On top of a servo motor's housing, this box carries the power receptacle and covers its wiring; protection is IP65 and the volume 5,000 a year. With the receptacle's axis as datum and plus toward the motor's rear, the housing's flat top has a lead opening from -11.5 to 27 mm, 30 mm wide, and an earth screw with lug at -34 mm, 13 mm to one side. A brake connector's foot begins at +34 mm. The receptacle has a 57.2 mm square flange, a tail of 44.5 mm reaching 18 mm down with its solder cups, and four M4 screws on a 44.45 mm square, which also have threads in the housing. Serrated washers of 8 mm at those screws must earth the box above and below. Four 3.9 mm leads need loops inside, so that the receptacle can be lifted for soldering. Height may be up to 50 mm.

Four stiff leads with service loops need room under the solder cups. At 34.7 mm high, the box leaves about 17 mm there, gaskets not counted.

The foot is 76.5 mm long and 59.5 mm wide. It runs forward to -46 mm to take in the earth screw, and back to 30.5 mm, 3.5 mm short of the brake connector. The front wall slopes back to -33 mm at the top.

The same four M4 screws clamp receptacle and box to the housing. They run in 5.5 mm holes through full-height columns, nominally 12 mm across and joined to the walls. The columns carry the clamping force past the thin walls and give the 8 mm washers bare metal at both ends.

The roof is 4 mm with a 46 mm opening, 0.75 mm clear of the tail all round. Walls are about 3 mm. Sloped walls, columns and a hollow inside suit die casting in A380; only foot, top and holes are machined.

CAD program (build123d, mm):

```python
"""Power box."""

from math import copysign, cos, hypot, radians, sin, sqrt, tan
from build123d import *

STOCK = 0.5  # on the machined faces of castings
DRAFT, BLEND = 1.5, 0.8
BOX_H = 34.7
BOX_W = 59.5
BOX_R = 2.5
BOX_WALL = 3
BOX_ROOF = 4
BOX_TOE, BOX_BROW, BOX_BACK, BOX_TOE_H = -46, -33, 30.5, 2.5  # from the receptacle's axis
BOX_OPENING, BOX_COLUMN_D, BOX_HOLE = 46, 12, 5.5
POWER = dict(flange=57.2, t=3.2, pitch=44.45, hole=4.5, d=50.8, high=19, tail_d=44.5, tail=10, pin=5.7, cup=8)  # size 32


def polar(radius, angle):
    return radius * cos(radians(angle)), radius * sin(radians(angle))


def around(radius, count, first=0):
    return [polar(radius, first + k * 360 / count) for k in range(count)]


def square(pitch):
    return around(pitch / sqrt(2), 4, 45)


def lean(height, angle=DRAFT):
    return height * tan(radians(angle))


def dots(points, diameter, z=0):
    with BuildSketch(Plane.XY.offset(z)) as sketch:
        with Locations(*points):
            Circle(diameter / 2)
    return sketch.sketch


def level(part, z):
    """The largest flat face at height z."""
    return part.faces().filter_by(Plane.XY).filter_by_position(Axis.Z, z - 0.01, z + 0.01).sort_by(SortBy.AREA)[-1]


def box_plan(front, z, inset=0):
    """The box's outline at height z, or that of its room."""
    back, width = BOX_BACK - lean(z, 2) - inset, BOX_W - 2 * (lean(z, 2) + inset)
    with BuildSketch(Plane.XY.offset(z)) as sketch:
        with Locations(((front + back) / 2, 0)):
            RectangleRounded(back - front, width, BOX_R - inset / 3)
    return sketch.sketch


def box_room():
    ceiling, slope = BOX_H - BOX_ROOF, (BOX_BROW - BOX_TOE) / (BOX_H - BOX_TOE_H)
    inside, long = BOX_TOE + BOX_WALL * hypot(1, slope), 20
    with BuildPart() as part:
        loft([box_plan(inside - 0.2, -STOCK, BOX_WALL), box_plan(inside, BOX_TOE_H, BOX_WALL),
              box_plan(inside + slope * (ceiling - BOX_TOE_H), ceiling, BOX_WALL)], ruled=True)
        # Columns round the long screws, run into the walls
        with BuildSketch(Plane.XY.offset(-STOCK)):
            for x, y in square(POWER["pitch"]):
                length = long if x > 0 else BOX_COLUMN_D
                with Locations((x + (length - BOX_COLUMN_D) / 2, y + copysign((long - BOX_COLUMN_D) / 2, y))):
                    RectangleRounded(length, long, BOX_COLUMN_D / 2 - 0.5)
        extrude(amount=BOX_H, taper=-1, mode=Mode.SUBTRACT)
        fillet(level(part, ceiling).edges(), BLEND)
    return part.part


def box_casting():
    top, slope = BOX_H + STOCK, (BOX_BROW - BOX_TOE) / (BOX_H - BOX_TOE_H)
    with BuildPart() as part:
        loft([box_plan(BOX_TOE - 0.2, -STOCK), box_plan(BOX_TOE, BOX_TOE_H), box_plan(BOX_BROW + slope * STOCK, top)], ruled=True)
        add(box_room(), mode=Mode.SUBTRACT)
        extrude(dots([(0, 0)], BOX_OPENING - 2 * STOCK, top), -top - STOCK, taper=2, mode=Mode.SUBTRACT)
        for z, way in ((-STOCK, 1), (top, -1)):
            extrude(dots(square(POWER["pitch"]), BOX_HOLE - STOCK, z), way * (BOX_H / 2 - 0.5), taper=DRAFT, mode=Mode.SUBTRACT)
    return part.part


with BuildPart() as part:
    add(box_casting())
    split(bisect_by=Plane.XY)
    split(bisect_by=Plane.XY.offset(BOX_H), keep=Keep.BOTTOM)
    extrude(dots([(0, 0)], BOX_OPENING, BOX_H), -BOX_ROOF, mode=Mode.SUBTRACT)
    extrude(dots(square(POWER["pitch"]), BOX_HOLE), BOX_H, mode=Mode.SUBTRACT)

result = part.part
```
